To change the lamp of a laboratory detector the user takes off this cover on the right side, and with it fitted a screwdriver must still reach three lamp adjusters. In mm from the case front (x) and the bench (z), it fills an opening in a 1 mm thick side wall whose edges are at x 307.5 and z 213.5 and which runs out to the rear at x 500 and the bottom at z 8; M4 threads wait at (402.5,22) and (460.5,206.5), and a strip welded behind the front edge tucks behind the wall. The adjusters, at x 412 and z 41, 76 and 111, have 15 mm heads 1.75 mm behind the cover that must not screw out further, a switch plunger at (360.9,171.3) is held in by the cover and cuts the lamp after 0.6 mm of release, mains parts behind call for earthing, and 1,000 are made a year.

Nothing here needs a bend. The cover is a flat 1 mm sheet of DC01, as thick as the wall around it, laser cut to 191 × 204 mm and powder coated. That size leaves a 1.5 mm seam at the front and top.

Two screws are enough because the tucked strip holds the front edge. One sits at the bottom and one near the top rear corner. Their holes are 5 mm, so the cover can shift 0.5 mm any way to even the seam. Paint is kept off at the screws, which earth the sheet.

The three adjuster holes are 12 mm. A screwdriver passes, but a 15 mm head meets a 1.5 mm rim all round, so the cover is also the adjusters' outer stop.

The switch needs no tab: the flat inner face holds its plunger in, and lifting the cover by 0.6 mm there puts the lamp out. Corners are rounded to 1 mm.

CAD program (CadQuery, mm):

```python
"""Lamp cover."""

import cadquery as cq

DEPTH = 500
HALF = 130
SKIRT = 8
COVER_T = 1
HATCH_X = 309
HATCH_TOP = 212
HATCH_SCREWS = [(402.5, -1, 22), (460.5, -1, 206.5)]
LAMP = (412, -49)
ADJUST_Z = {"focus": 111, "lift": 76, "cross": 41}
ADJUST_HOLE = 12

result = (
    cq.Workplane("XY", origin=(HATCH_X, -HALF, SKIRT))
    .box(DEPTH - HATCH_X, COVER_T, HATCH_TOP - SKIRT, centered=False)
    .edges("|Y")
    .fillet(1)
    .copyWorkplane(cq.Workplane("XZ", origin=(0, -HALF, 0)))
    .pushPoints([(x, z) for x, _, z in HATCH_SCREWS])
    .hole(5)
    .copyWorkplane(cq.Workplane("XZ", origin=(0, -HALF, 0)))
    .pushPoints([(LAMP[0], z) for z in ADJUST_Z.values()])
    .hole(ADJUST_HOLE)
)
```
